Two upright posts stand at each end of a pallet magazine, and an air cylinder hangs between them. This part joins the posts and carries the cylinder.

Datum: the posts' outward faces and the top of the shorter post. The faces are flat from 350 to 409 mm on either side of the middle, and the posts end at 422 mm. Pallets move just inside them, so stay outside. Above the datum the shorter post flares outward. The cylinder's pin is 90 mm out and 30 mm down, in the middle. Two 20 mm thick lugs, 19.5 mm either side of the middle, hold the pin and can be cut to suit your part. The cylinder's 112 mm square head starts 41 mm below the pin.

It normally pulls down with about 1.1 kN, and pushes up with 4.7 kN if the lift jams on its way down. The posts are steel. 24 a year.

The lugs want two faces to weld to, one behind them and one above. A 70 × 70 × 7 mm angle gives both, so it is sawn from S235 stock to 844 mm and welded across the posts' outward faces. One leg hangs down against the posts; the other points outward, level with the datum.

The jam sizes it. Over the 700 mm between the posts' faces, 4.7 kN bends it with 820 N m, or about 124 MPa, since an angle also bends sideways. The pin's 90 mm offset twists it, 212 N m toward each end, which adds about 97 MPa of shear. Together that is roughly 210 MPa against a yield of 235, thin but only in a jam; normal pulls give less than half. A closed tube would twist less but offers the lugs no corner. The hanging leg stays clear of the cylinder's head by 27 mm.

The part in CadQuery (millimetres):

```python
"""Magazine tie. The origin lies on the datum, in the middle between the posts; x points outward, y down and z along the tie."""

import cadquery as cq

WEB_Y = 422
ANGLE = 70
ANGLE_T = 7


def angle(w, h, t):
    return cq.Workplane("XY").polyline([(0, 0), (w, 0), (w, t), (t, t), (t, h), (0, h)]).close()


tie = angle(ANGLE, ANGLE, ANGLE_T).extrude(WEB_Y, both=True)

result = tie
```
